A drone's arm folds at a hinge, and this part locks it open by hand, without tools. Measured outward from the joint's face, the closed halves form one cone, 68 mm in diameter at −24 mm and 64 mm at 0. The outer half carries an M60 × 2 thread from 7 to 49 mm, cut 0.2 mm under size to leave room for a hard coat on both threads, and a 4 mm rubber ring, 65 mm outside, between 2 and 7 mm. A bolt head begins at 51.75 mm. Locked, the part must hold the halves together; released, it must clear the face and stay on the arm. Lift closes the joint, but in a 2.5 g landing the arm's weight pries the halves apart with about 5.3 kN. Gloved hands turn it, in rain and grit. The need is 320 a year.

The halves want to part sideways, so I hold them with a hoop. The bore repeats their cone, 68 to 64 mm over 24 mm. That is under 5° a side, so hand force on the thread wedges it tight and friction keeps it there. The hoop's section over the cone is about 188 mm² for both sides, and 5.3 kN makes a mean 28 MPa.

Beyond the cone a plain 64 mm bore squeezes the rubber ring by 0.5 mm a side, which brakes the collar against vibration. Then come 9 mm of M60 × 2 thread. Backed off 34.75 mm to the bolt head, about 17 turns, the collar's inner end is 10.75 mm past the face and nearly 5 mm of full thread still hold it.

I turn it from 7075 and hard-anodise it, because the thread is worked often and in dirt. Twenty milled flutes, 2 mm deep on the 78 mm diameter, give a glove its grip.

CAD program (build123d, mm):

```python
"""Lock collar."""

from functools import cache
from build123d import *

CONE_D, CONE_TIP_D, CONE_L = 68, 64, 24                     # the closed halves make one cone, which the collar wedges
LOCK_D = 60
COLLAR_D, COLLAR_TO = 78, 17
FLUTES, FLUTE_D, FLUTE_DEPTH, FLUTE_L, COLLAR_NECK_D = 20, 9, 2, 30, 73.6


def turned(outline, axis=Axis.Z, mode=Mode.ADD):
    """Revolves an outline of (radius, place along the axis) about the x or z axis."""
    plane = Plane.XZ if axis == Axis.Z else Plane.YX
    with BuildSketch(plane) as section:
        Polygon(*outline, align=None)
    revolve(section.sketch, axis, mode=mode)


COLLAR_FROM, COLLAR_THREAD_FROM = -CONE_L, 8
COLLAR_INSIDE = [(CONE_TIP_D / 2, COLLAR_THREAD_FROM), (CONE_TIP_D / 2, 0), (CONE_D / 2, -CONE_L)]
FLUTE_CIRCLE = COLLAR_D / 2 - FLUTE_DEPTH + FLUTE_D / 2
COLLAR_OUTLINE = [(COLLAR_NECK_D / 2 - 0.5, COLLAR_FROM), (COLLAR_NECK_D / 2, COLLAR_FROM + 0.5), (COLLAR_NECK_D / 2, COLLAR_TO - FLUTE_L - 2),
                  (COLLAR_D / 2, COLLAR_TO - FLUTE_L), (COLLAR_D / 2, COLLAR_TO - 3), (COLLAR_D / 2 - 3, COLLAR_TO)]


@cache
def make_lock_collar():
    """It runs on the outer half's thread and wedges the two halves together; backed off, it frees the inner half."""
    with BuildPart() as part:
        turned([*COLLAR_OUTLINE, (LOCK_D / 2, COLLAR_TO), (LOCK_D / 2, COLLAR_THREAD_FROM), *COLLAR_INSIDE], Axis.X)
        with BuildSketch(Plane.YZ):
            with PolarLocations(FLUTE_CIRCLE, FLUTES):
                Circle(FLUTE_D / 2)
        extrude(amount=COLLAR_D, both=True, mode=Mode.SUBTRACT)
    return part.part


result = make_lock_collar()
```
